The turning camera head of an outdoor robot stands on this piece. Heights count from the top face of the pan spindle.

Below: the spindle, 40 mm in diameter, has four M4 threads on a 26 circle and a 10 mm cable bore. Around it, the fixed base has a rim 102 in diameter at -3 and a shoulder 110 in diameter at -7. A groove in the base, from 57 to 94 in diameter and 20 deep, drains outside.

Above: two cheeks stand at +4. Each has two M5 threads, 11 either side of its middle, and a 4 mm dowel hole between them, all on a line 31.5 from the axis. A plastic cover, 110 in diameter at its foot but cut flat along the cheeks to 83 across, seals on top.

The head weighs about 4 kg. The drive gives up to 8.7 N m for a moment if it is blocked. Rain must not reach the spindle's seal. 100 a year.

The piece is round and must run true, so it is turned from a slice of 6061 bar, then drilled and reamed on the mill.

It is a disc 110 in diameter and 6 thick. A recess in its underside, 2 deep, fits over the 40 mm spindle and centres it, which leaves 4 mm of metal under the four M4 screws. At about 2 kN each, friction holds 4 x 2000 x 0.15 x 0.013 = 15.6 N m, well over the 8.7.

Against rain, a skirt 3 wide hangs 4 mm down round the base's rim, with 1 mm of air all round. Water that still creeps past it falls into the base's groove, outside the seal.

The cheeks are screwed on from below, and the M5 heads run in that same groove. One pressed dowel places each cheek. The screws' play still lets it turn 1.3 degrees about the dowel, so the cameras' tilt shaft goes through both cheeks first and squares them while the screws are tightened. A 15 mm hole, chamfered 1.5 at the top, lets the cables out of the spindle. The outside is painted white.

CAD program (build123d, mm):

```python
"""Pan table. The origin lies on the pan axis, 35 below the spindle's top face; z points up."""

from math import hypot, radians, tan
from typing import NamedTuple
from build123d import *

DOWN = (Align.CENTER, Align.CENTER, Align.MAX)
SIDES = (-1, 1)
FLIP = Rot(180, 0, 0)
PITCH = {3: 0.5, 4: 0.7, 5: 0.8, 6: 1.0, 8: 1.25, 16: 2.0, 20: 1.0}  # M20 has the fine pitch
CLEAR = {3: 3.4, 4: 4.5, 5: 5.5, 6: 6.6}
TIGHT = 0.02
DRILL_POINT = 118
LEAD_IN = 0.5
SEAL_W = 7
COLUMN_X = -8
COLUMN_TOP = 522
PAN_ANGLE = 102
PAD_GAP = 8
FOOT_Z = COLUMN_TOP + PAD_GAP
BASE_STEP_D = 102
PAN_SEAL = (40, 52, SEAL_W)
SPINDLE_TOP = 35
SPINDLE_PCD = 26
CABLE_BORE = 10
TABLE_D, TABLE_SKIRT, TABLE_UNDER, TABLE_TOP = 110, 29, 33, 39
TILT_Z = 660
CHEEK_IN = 24
CHEEK_T = 15
CHEEK_SCREW_X = 11
CHEEK_H = TILT_Z - FOOT_Z - TABLE_TOP


class Holes(NamedTuple):
    """A set of like holes; each place lies in the mouth, with +z pointing out."""

    places: list
    d: float
    depth: float
    tapped: bool = False
    blind: bool = False
    reamed: bool = False
    sink: float = 0

    @property
    def core(self):
        return self.d - PITCH[self.d] if self.tapped else round(self.d - (0.1 if self.d < 6 else 0.3), 1) if self.reamed else self.d

    @property
    def drilled(self):
        return self.depth + (2 * PITCH[self.d] if self.tapped and self.blind else 1 if self.reamed and self.blind else 0)


def facing(point, normal, x_dir=None):
    return Location(Plane(origin=point, x_dir=x_dir, z_dir=normal))


def deeper(places, depth):
    return [place * Pos(0, 0, -depth) for place in places]


def behind(places, grip):
    """The same places, deeper by grip and turned to face the other way."""
    return [place * FLIP for place in deeper(places, grip)]


def seen_from(frame, places):
    return [frame.inverse() * place for place in places]


def each(frames, places):
    return [frame * place for frame in frames for place in places]


def ring_of(diameter, count, start=0, z=0):
    return [Rot(0, 0, start + k * 360 / count) * Pos(diameter / 2, 0, z) for k in range(count)]


def drill(*sets):
    """Cuts sets of holes from the part that is being built."""
    for holes in sets:
        with Locations(*holes.places):
            Cylinder(holes.d / 2, holes.depth, align=DOWN, mode=Mode.SUBTRACT)
            if holes.blind:
                point = holes.core / 2 / tan(radians(DRILL_POINT / 2))
                add(turned([(0, -holes.drilled - point), (holes.core, -holes.drilled), (holes.core, 0), (0, 0)]), mode=Mode.SUBTRACT)
            if holes.sink:
                Cone(holes.d / 2, holes.sink / 2, (holes.sink - holes.d) / 2, align=DOWN, mode=Mode.SUBTRACT)


def outline(corners, plane=Plane.XY):
    """A sketch through corners (x, y) or (x, y, radius)."""
    area = sum(a[0] * b[1] - b[0] * a[1] for a, b in zip(corners, [*corners[1:], corners[0]]))
    with BuildSketch() as sketch:
        Polygon(*[corner[:2] for corner in corners[:: 1 if area > 0 else -1]], align=None)
        for x, y, *radius in corners:
            if any(radius):
                fillet(sketch.vertices().sort_by_distance((x, y, 0))[0], radius[0])
    return plane * sketch.sketch


def chamfered(profile):
    """A turned profile of (diameter, z) or (diameter, z, chamfer), with its chamfers worked in."""
    points = []
    for before, (d, z, *size), after in zip([profile[-1], *profile], profile, [*profile[1:], profile[0]]):
        for other in (before, after) if size else ():
            share = size[0] / hypot((other[0] - d) / 2, other[1] - z)
            points.append((d + (other[0] - d) * share, z + (other[1] - z) * share))
        points += [] if size else [(d, z)]
    return points


def half_section(profile):
    return outline([(d / 2, z) for d, z in chamfered(profile)], Plane.XZ)


def turned(profile):
    with BuildPart() as body:
        revolve(half_section(profile), Axis.Z)
    return body.part


BASE = Pos(COLUMN_X, 0, FOOT_Z)
PAN = BASE * Rot(0, 0, PAN_ANGLE)
BARREL = PAN * Pos(0, 0, TILT_Z - FOOT_Z)
CHEEKS = [BARREL * Rot(0, 0, turn) * Rot(90, 0, 0) * Pos(0, 0, CHEEK_IN) for turn in (0, 180)]
SPINDLE_SCREWS = ring_of(SPINDLE_PCD, 4, 45, TABLE_TOP)
CHEEK_FEET = [facing((side * CHEEK_SCREW_X, -CHEEK_H, CHEEK_T / 2), (0, -1, 0)) for side in SIDES]
CHEEK_DOWEL = facing((0, -CHEEK_H, CHEEK_T / 2), (0, -1, 0))
TABLE_PROFILE = [
    (CABLE_BORE + 5, SPINDLE_TOP), (PAN_SEAL[0] + 0.04, SPINDLE_TOP), (PAN_SEAL[0] + 0.04, TABLE_UNDER, 0.3), (BASE_STEP_D + 2, TABLE_UNDER), (BASE_STEP_D + 2, TABLE_SKIRT),
    (TABLE_D, TABLE_SKIRT, 0.3), (TABLE_D, TABLE_TOP, LEAD_IN), (CABLE_BORE + 5, TABLE_TOP, 1.5),
]
DOWEL_D = 4
TABLE_HOLES = [
    Holes(SPINDLE_SCREWS, CLEAR[4], TABLE_TOP - SPINDLE_TOP),
    Holes(seen_from(PAN, behind(each(CHEEKS, CHEEK_FEET), 0)), CLEAR[5], TABLE_TOP - TABLE_UNDER),
    Holes(seen_from(PAN, behind(each(CHEEKS, [CHEEK_DOWEL]), 0)), DOWEL_D - TIGHT, TABLE_TOP - TABLE_UNDER, reamed=True),
]

with BuildPart() as table:
    revolve(half_section(TABLE_PROFILE), Axis.Z)
    drill(*TABLE_HOLES)

result = table.part
```
